This part closes the bottom of a bench tank for horizontal gel electrophoresis. It fits between two acrylic side walls, inner faces 100 mm apart, and two acrylic end blocks 224 mm apart. The walls are 21 mm high. Depths below are from their rim, lengths from the tank's middle.

- A loose backing plate, 199.6 x 99.6 x 1 mm, lies centred, its underside at 18 mm depth. Comb teeth stop 1 mm above it, and stock thickness must not alter that gap. Liquid must be equally deep over plate and electrode areas, and the plate must never slide to the wires.
- Two dams, 1.5 mm thick, cross the full width at ±100.85 mm, with their feet at 18.5 mm.
- Bare 0.25 mm platinum wires cross at ±110 mm. A wiping cloth must not catch them.

It carries 0.3 kg of liquid and gel without leaking, and meets 60 °C agarose, detergent and dilute bleach. We need 400 a year.

The walls and blocks are acrylic, so an acrylic floor can be cemented to them on all four edges. It is routed from 4 mm sheet to 224 x 100 mm. Its bed is set on a gauge from the rim while the cement cures, so variation in sheet thickness ends up underneath, away from the teeth.

The bed is 200 mm long and 1 mm deep. The 1 mm plate fills it flush, which keeps the liquid equally deep from wire to wire. A 1.7 mm dam groove at each end of the bed gives the dam 0.2 mm of play and goes 0.5 mm deeper. With the dams out, the plate slides 1.9 mm at most from its central place before the groove's far side stops it, 8 mm short of the wire.

The wire grooves are 1.5 mm wide and 1 mm deep, so the wire lies 0.75 mm below a cloth. Every cut runs out at both long edges.

Under the bed 3 mm remains: 3 N x 100 mm / 8 over 200 x 3²/6 mm³ is about 0.1 MPa.

CAD program (build123d, mm):

```python
"""Floor. Origin at the tank's middle, on the underside; z runs up, and the walls' rim is at z = 21."""

from build123d import *

GEL_L, GEL_W = 200, 100
TANK_L = 224
FLOOR_T = 4
PLATE_T, PLAY = 1.5, 0.2  # dams and combs, and their play in a slot
SLOT_W = PLATE_T + PLAY
BED_Z = FLOOR_T - 1  # the bed is sunk, and the far sides of the dams' grooves stop the backing plate short of the wires
DAM_Z = BED_Z - 0.5  # bottom of the dams' grooves in the floor
DAM_X = (GEL_L + SLOT_W) / 2
WIRE_X = 110
WIRE_GROOVE = 1.5
UP = (Align.CENTER, Align.CENTER, Align.MIN)

with BuildPart() as floor:
    Box(TANK_L, GEL_W, FLOOR_T, align=UP)
    with Locations((0, 0, BED_Z)):
        Box(GEL_L, GEL_W, FLOOR_T, align=UP, mode=Mode.SUBTRACT)
    with Locations((-WIRE_X, 0, BED_Z), (WIRE_X, 0, BED_Z)):
        Box(WIRE_GROOVE, GEL_W, FLOOR_T, align=UP, mode=Mode.SUBTRACT)
    with Locations((-DAM_X, 0, DAM_Z), (DAM_X, 0, DAM_Z)):
        Box(SLOT_W, GEL_W, FLOOR_T, align=UP, mode=Mode.SUBTRACT)

result = floor.part
```
